A wheel of 240 mm radius runs on eight free rollers set at 45 degrees, held between two end discs; 80 a year are needed of this hand. Datum is the disc's inner face on the wheel's axis. The roller middles lie 62 mm behind that face on a 186 mm radius, one in line with the dowel; seen from outside, each roller leans clockwise as it comes forward. A roller is 108 mm across in the middle and 66 at its ends, 122 mm away. Its fixed axle has 25 mm ends, from 125 to 147 mm from its middle, each with an M10 screw at 136. One end can press with 18 kN. The hub offers a 99.9 mm spigot 19 long, eight M12 threads on a 130 mm circle and an 8 mm dowel midway between two of them. Rollers must be changeable without taking the wheel apart, and the disc must never touch the floor.

To change a roller in place, it has to come out radially, so each lies in a slanted pocket that is open to the rim. The axle's end rests in a half-round seat and is held by one radial M10 screw. The floor presses the axle into the seat, so the screw only keeps it there. With 22 mm of axle in the seat, less the screw's hole, 18 kN gives about 40 MPa, which 6061-T6 bears well at a third of steel's weight.

The disc is 430 across, 25 mm clear of the floor. Its rim is 50 thick to hold the slanted seats, while a recess 276 across leaves a 20 mm web at the hub, where the M12 screws and the dowel pass.

Pockets at 45 degrees would need cores in a casting and machined seats afterwards. At 80 a year I mill it from a sawn slice of bar, first flat and then on a tilted indexer.

CAD program (build123d, mm):

```python
"""Left disc."""

from math import cos, radians, sin
from build123d import *

ROLLERS = 8
ROLLER_ANGLE = 45
ROLLER_CIRCLE = 186
SEAT_D = 25
SEAT_S = 125
AXLE_SCREW_S = 136
AXLE_TAP = 24
DISC_D, DISC_T, DISC_GAP, DISH_D, DISC_WEB = 430, 50, 124, 276, 20
POCKET_R = 54
HUB_SPIGOT = 100
HUB_PCD = 130
HUB_SCREWS = 8
DOWEL = (8, 24)
PILOT = 6  # drilled beyond a blind thread
CLEARANCE = {3: 3.4, 4: 4.5, 5: 5.5, 6: 6.6, 8: 9, 10: 11, 12: 13.5, 16: 17.5}  # ISO 273
X = Vector(1, 0, 0)
Z = Vector(0, 0, 1)
BASE = (Align.CENTER, Align.CENTER, Align.MIN)


def ring(diameter, count, start=0):
    return [(diameter / 2 * cos(a), diameter / 2 * sin(a)) for a in (radians(start + 360 * k / count) for k in range(count))]


def bores(plane, points, diameter, depth):
    """Holes from a plane into the part that is being built."""
    with Locations(plane), Locations(*points):
        Cylinder(diameter / 2, depth, align=(Align.CENTER, Align.CENTER, Align.MAX), mode=Mode.SUBTRACT)


def outline(points, plane=Plane.XY):
    """A closed outline; a point's third number is the radius of that corner."""
    with BuildSketch(plane) as sketch:
        with BuildLine():
            Polyline(*[p[:2] for p in points], close=True)
        make_face()
        for p in points:
            if len(p) > 2:
                fillet(sketch.vertices().sort_by_distance((*p[:2], 0))[0], p[2])
    return sketch.sketch


def half_section(points):
    """Half the section of a round piece: radius and height."""
    return outline(points, Plane.XZ)


def roller_plane(hand, k):
    """The middle of roller k in a disc's coordinates: z along the roller toward this disc, x away from the axle."""
    a, lean = radians(180 + 360 * k / ROLLERS), radians(ROLLER_ANGLE)
    out = Vector(cos(a), sin(a), 0)
    return Plane(out * ROLLER_CIRCLE - Z * DISC_GAP / 2, x_dir=out, z_dir=Z.cross(out) * hand * sin(lean) + Z * cos(lean))


def roller_seat():
    """The room that a roller's end, its axle and its screw take in a disc."""
    with BuildPart() as part:
        for radius, depth in ((POCKET_R, -100), (SEAT_D / 2, 60)):
            with BuildSketch(Plane.XY.offset(SEAT_S)):
                SlotCenterPoint((35, 0), (0, 0), 2 * radius)
            extrude(amount=depth)
        with Locations(Plane((0, 0, AXLE_SCREW_S), Z, -X)):
            Cylinder(5, SEAT_D / 2 + AXLE_TAP, align=BASE)
            Cylinder(4.25, SEAT_D / 2 + AXLE_TAP + PILOT, align=BASE)
    return part.part


hand = -1

with BuildPart() as part:
    revolve(half_section([(HUB_SPIGOT / 2 + 1, 0), (DISC_D / 2 - 1, 0), (DISC_D / 2, 1), (DISC_D / 2, DISC_T - 1), (DISC_D / 2 - 1, DISC_T),
                          (DISH_D / 2 + 1, DISC_T), (DISH_D / 2, DISC_T - 1), (DISH_D / 2, DISC_WEB), (HUB_SPIGOT / 2, DISC_WEB), (HUB_SPIGOT / 2, 1)]), Axis.Z)
    web = Plane.XY.offset(DISC_WEB)
    bores(web, ring(HUB_PCD, HUB_SCREWS, 180 / HUB_SCREWS), CLEARANCE[12], DISC_WEB)
    bores(web, [(HUB_PCD / 2, 0)], DOWEL[0] + 0.05, DISC_WEB)
    with Locations(*[roller_plane(hand, k) for k in range(ROLLERS)]):
        add(roller_seat(), mode=Mode.SUBTRACT)

result = part.part
```
